An 11 kg battery pack slides into a mobile robot from behind and rests on two runners, one under each long side. Design the runner. At 400 a year, I'd like left and right to be the same piece.

The datum is the top of the 4 mm steel chassis and the pack's centre line. The pack is 300 mm long and 176 wide, its edges are rounded by 4 mm, and its underside lies 34 mm above the chassis. A flange extends 16 mm behind it, with a 6.6 mm hole on each side, 8 mm behind the pack's rear face and 77 mm from the centre line; the pack is held down there. The runner must also guide the pack sideways.

A 3.5 mm charge lead runs under the pack, 17 mm above the chassis, and has to leave sideways through the runner 66 mm ahead of the pack's rear face. Count on 160 N per runner when the robot bumps over a sill.

One folded strip can be foot, web, ledge and guide at once, so I laser-cut it from 2 mm galvanised steel and bend it three times.

The foot lies on the chassis with three M4 holes. The web rises at 64 mm from the centre line, and the ledge runs outward with its top at 34 mm. Its outer edge turns up by 12 mm, with the inner face at 89 mm, so the pack has 1 mm of play on each side. With 160 N at the middle of the ledge, about 14 mm from the web, bending is 2240 / 209 = 11 MPa over the 314 mm length.

A 6.4 mm hole under the flange's hole takes a clinched M5 nut, so the pack is screwed down from above. A 10 mm hole in the web lets the charge lead out through a grommet.

Both kinds of hole are repeated at the other end, mirrored about the middle. Turned by 180°, the same piece fits the other side; the spare holes stay empty.

The part in CadQuery (millimetres):

```python
"""Battery runner."""

import cadquery as cq

CHASSIS_Z = 70
CHASSIS_T = 4
BRACKET_SHEET = 2
BATTERY_X = 62
BATTERY_Z = 108
BATTERY_L = 300
BATTERY_W = 176
BATTERY_FLANGE = 16
BATTERY_SCREW_Y = 77
RUNNER_X, RUNNER_L, RUNNER_FOOT_Y, RUNNER_WEB_Y, RUNNER_LIP = 71, 314, 44, 64, 12  # the two runners on which the battery slides
RUNNER_SCREWS, RUNNER_WAY_Z, RUNNER_WAY_D, CLINCH_HOLE = [(x, 51) for x in (-140, 0, 140)], 91, 10, 6.4
BASE_WAYS = [(146, -108), (146, 108), (-118, 0)]  # where cables rise past the pack, from the robot's middle; the charge lead leaves the runner at the first one's x
CHASSIS_TOP = CHASSIS_Z + CHASSIS_T
CLEAR = {3: 3.4, 4: 4.5, 5: 5.5, 6: 6.6, 8: 9}
SIDES = (-1, 1)

BATTERY_HOLES = [((BATTERY_L + BATTERY_FLANGE) / 2, s * BATTERY_SCREW_Y) for s in SIDES]


def make_battery_runner():  # its holes are the same at both ends, so it fits either side
    t = BRACKET_SHEET
    ledge, guide = BATTERY_Z - CHASSIS_TOP - t, BATTERY_W / 2 + 1 + t
    top = ledge + t + RUNNER_LIP

    # the section of the bent sheet, with sharp corners
    near = [(RUNNER_FOOT_Y, 0), (RUNNER_WEB_Y, 0), (RUNNER_WEB_Y, ledge), (guide, ledge), (guide, top)]
    far = [(RUNNER_FOOT_Y, t), (RUNNER_WEB_Y - t, t), (RUNNER_WEB_Y - t, ledge + t), (guide - t, ledge + t), (guide - t, top)]
    runner = cq.Workplane("YZ").polyline(near + far[::-1]).close().extrude(RUNNER_L / 2, both=True)

    # bends: inside radius equal to the sheet, outside radius one sheet more
    inside = [far[1], near[2], far[3]]
    outside = [near[1], far[2], near[3]]
    for corners, radius in ((inside, t), (outside, 2 * t)):
        for y, z in corners:
            runner = runner.edges(cq.selectors.NearestToPointSelector((0, y, z))).fillet(radius)

    # screw and clinch holes, down from the ledge's top
    above = cq.Workplane("XY", origin=(0, 0, ledge + t))
    runner = runner.copyWorkplane(above).pushPoints(RUNNER_SCREWS).hole(CLEAR[4])
    clinches = [(s * (BATTERY_X + BATTERY_HOLES[0][0] - RUNNER_X), BATTERY_SCREW_Y) for s in SIDES]
    runner = runner.copyWorkplane(above).pushPoints(clinches).hole(CLINCH_HOLE)

    # cable ways through the web
    ways = [(s * (BASE_WAYS[0][0] - RUNNER_X), RUNNER_WAY_Z - CHASSIS_TOP) for s in SIDES]
    return runner.copyWorkplane(cq.Workplane("XZ")).pushPoints(ways).hole(RUNNER_WAY_D)


result = make_battery_runner()
```
